- One of two landing legs for a 132 g toy quadcopter that starts from mown grass and lands hard, often sideways.
- Datum: body centre, x to this skid's side, y to the nose, z up from the body's seam. Sizes in mm.
- The ground is at z −94. The body's lowest point is at z −35.4.
- It fits two sockets at x 37.1, y ±37.1. Each has a flat round end, 12.5 across, at z −26, and a hole 6.1 along x by 3.7 along y that runs up 10.5 and opens into the body. The hole narrows upward by 0.6° a side, and its two inboard corners are bevelled.
- It is fitted by hand on the line, without tools, and must stay in when the craft is lifted or lands askew.
- 200,000 a year.

Hard sideways landings call for a leg that gives, so the whole skid is one PP moulding: two legs, joined by a runner. The legs splay from the sockets to put the runner at x 47, for a wider stance. The runner is 4 wide and 2.6 thick.

Each leg ends in a peg of 6 × 3.6 with two bevelled corners, so it goes in only the right way round. Above a solid root of 3 the peg is split by a 1.4 slot into two prongs. Their 0.45 barbs spring out over the socket's upper end. The barbs' undersides slope, so they draw the leg up tight and let go under a hard pull, at an estimated 20 N a skid.

A sideways landing bends the leg most at its top. A plate 1.2 thick bears on the socket's end there, and a rib, 6 deep at the top and fading out over 22, backs the leg on its inner side. The weakest place is then below the rib, about 34 under the socket's end, where a leg's section modulus is 6.7 mm³ and a force at the ground has a lever of 34. With PP yielding at 30 MPa, I still expect the two legs to yield at 2 × 30 × 6.7 / 34, about 12 N sideways, to be tested.

The model, in build123d:

```python
"""Skid."""

import functools
import math
from bisect import bisect
from build123d import *

SEAM = 94
DRAFT = 0.6
RISE = math.tan(math.radians(DRAFT))
SOCKET_X = 52.5
SOCKET_D = 12.5
SOCKET_Z = -26
PEG, PEG_L, PEG_PLAY, PEG_KEY = (6, 3.6), 10.5, 0.1, 0.6  # a flat tenon; its two bevelled corners point inboard, so that the skid goes in one way only
PEG_SOLID, PEG_SLOT, PEG_NOSE = 3, 1.4, 1.9  # above its solid root it is a fork
PEG_BARB, PEG_BARB_W, PEG_LEDGE = 0.45, 4, 55  # each prong gives 0.4 of the 0.7 that it can; the sloped ledge lets go at about 20 N a skid
PEG_XY = SOCKET_X / math.sqrt(2)
LEG_PLATE, LEG_RIB = 1.2, (6, 1.5, 22)  # the plate under the socket; the rib on the leg's inner side: depth, thickness, length
RUNNER_X, RUNNER_Y, RUNNER = 47, 29, (4, 2.6)
RUNNER_Z = RUNNER[1] / 2 - SEAM
LEG_LINE = [(PEG_XY, SOCKET_Z), (40, -50), (41, -70), (38, -87), (RUNNER_Y, RUNNER_Z)]  # y, height
LEG_ROWS = [(0, 40.2, 4.8, 3.4), (10, 42, 5, 3.2), (22, 44.2, 5, 2.9), (37, 46.2, 4.3, 2.6), (54, RUNNER_X, *RUNNER), (70, RUNNER_X, *RUNNER)]  # drop, x, width, thickness


def blend(rows, x):
    """The other columns of a table at x, on smooth curves that never overshoot it and end level."""
    x = min(x, rows[-1][0])
    k = min(bisect([r[0] for r in rows], x), len(rows) - 1)

    def slope(i, c):
        if i in (0, len(rows) - 1):
            return 0
        p, q = ((rows[j + 1][c] - rows[j][c]) / (rows[j + 1][0] - rows[j][0]) for j in (i - 1, i))
        return 2 * p * q / (p + q) if p * q > 0 else 0

    a, b = rows[k - 1], rows[k]
    h = b[0] - a[0]
    t = (x - a[0]) / h
    return [(1 + 2 * t) * (1 - t) ** 2 * a[c] + t * (1 - t) ** 2 * h * slope(k - 1, c) + t * t * (3 - 2 * t) * b[c] + t * t * (t - 1) * h * slope(k, c)
            for c in range(1, len(a))]


def post(d, z0, z1, draft=DRAFT):
    """A round post or hole, d across at z0, that narrows toward z1 by its draft."""
    plane, high = Plane((0, 0, z0), x_dir=(1, 0, 0), z_dir=(0, 0, z1 - z0)), abs(z1 - z0)
    return Solid.make_cone(d / 2, d / 2 - high * math.tan(math.radians(draft)), high, plane) if draft else Solid.make_cylinder(d / 2, high, plane)


def prism(sketch, z0, z1, draft=0):
    """A sketch drawn from z0 to z1, narrowing by its draft."""
    with BuildPart() as part:
        extrude(sketch, amount=abs(z1 - z0), dir=(0, 0, 1), taper=draft)
    return Plane((0, 0, z0), x_dir=(1, 0, 0), z_dir=(0, 0, z1 - z0)) * part.part


def peg_outline(more=0):
    with BuildSketch() as outline:
        Rectangle(PEG[0] + more, PEG[1] + more)
        chamfer(outline.vertices().group_by(Axis.X)[0], PEG_KEY + 0.3 * more)
    return outline.sketch


def skid_section(at, along, width, thick):
    """Flat to each side, crowned between, so that it drafts both ways from its middle."""
    plane = Plane(at, x_dir=(1, 0, 0), z_dir=along)
    w, t, edge = width / 2, thick / 2, 0.32 * thick
    spot = lambda x, y: plane.from_local_coords((x, y))
    return Wire([Edge.make_three_point_arc(spot(w, edge), spot(0, t), spot(-w, edge)), Edge.make_line(spot(-w, edge), spot(-w, -edge)),
                 Edge.make_three_point_arc(spot(-w, -edge), spot(0, -t), spot(w, -edge)), Edge.make_line(spot(w, -edge), spot(w, edge))])


def leg_plate():
    """The round plate under a socket, on z = 0; it thins to both sides for its draft."""
    with BuildPart() as part:
        add(post(SOCKET_D, 0, -2 * LEG_PLATE, 0))
        with BuildSketch(Plane.XZ):
            less = SOCKET_D * RISE
            Polygon((0, 0), (-SOCKET_D, -less), (-SOCKET_D, less - LEG_PLATE), (0, -LEG_PLATE), (SOCKET_D, less - LEG_PLATE), (SOCKET_D, -less), align=None)
        extrude(amount=SOCKET_D, both=True, mode=Mode.INTERSECT)
    return part.part


def peg():
    """A leg's peg on z = 0."""
    face, ledge = PEG[1] / 2 - PEG_L * RISE, PEG_BARB / math.tan(math.radians(PEG_LEDGE))
    top, seat = PEG_L + PEG_NOSE, PEG_L - PEG_PLAY / 2 * ledge / PEG_BARB
    with BuildPart() as part:
        add(prism(peg_outline(), -0.1, top, DRAFT))
        with BuildSketch(Plane.YZ):  # the barbs' ledges bear on the socket's end, and draw the plate up
            Polygon((0, seat), (face, seat), (face + PEG_BARB, seat + ledge), (face + PEG_BARB, seat + ledge + 0.3), (face - 0.1, top), (0, top), align=None)
            mirror(about=Plane.YZ)
        extrude(amount=PEG_BARB_W / 2, both=True)
        with BuildSketch(Plane.YZ), Locations((0, PEG_SOLID + PEG_L)):
            SlotOverall(2 * PEG_L, PEG_SLOT, 90)
        extrude(amount=PEG[0], both=True, mode=Mode.SUBTRACT)
    return part.part


@functools.cache
def make_skid():
    line = Edge.make_spline([Vector(0, y, z - LEG_PLATE / 2 * (z == SOCKET_Z)) for y, z in LEG_LINE], [Vector(0, 0, -1), Vector(0, -1, 0)])
    sections, rib = [], []
    for k in range(29):
        at, along = line @ (k / 28), line % (k / 28)
        x, width, thick = blend(LEG_ROWS, SOCKET_Z - at.Z)
        sections.append(skid_section(at + Vector(x, 0, 0), along, width, thick))
        left = 1 - (SOCKET_Z - at.Z) / LEG_RIB[2]
        if left > -0.2:
            edge, spot = -width / 2 - LEG_RIB[0] * left, Plane(at + Vector(x, 0, 0), x_dir=(1, 0, 0), z_dir=along).from_local_coords
            rib.append(Wire.make_polygon([spot(p) for p in ((0, LEG_RIB[1] / 2), (edge, LEG_RIB[1] / 2 - 0.15), (edge, 0.15 - LEG_RIB[1] / 2), (0, -LEG_RIB[1] / 2))]))
    with BuildPart() as skid:
        add([Solid.make_loft(sections), Solid.make_loft(rib)])
        extrude(Face(sections[-1]), amount=RUNNER_Y, dir=(0, -1, 0))
        with Locations((PEG_XY, PEG_XY, SOCKET_Z)):
            add([leg_plate(), peg()])
        mirror(about=Plane.XZ)
    return skid.part


result = make_skid()
```
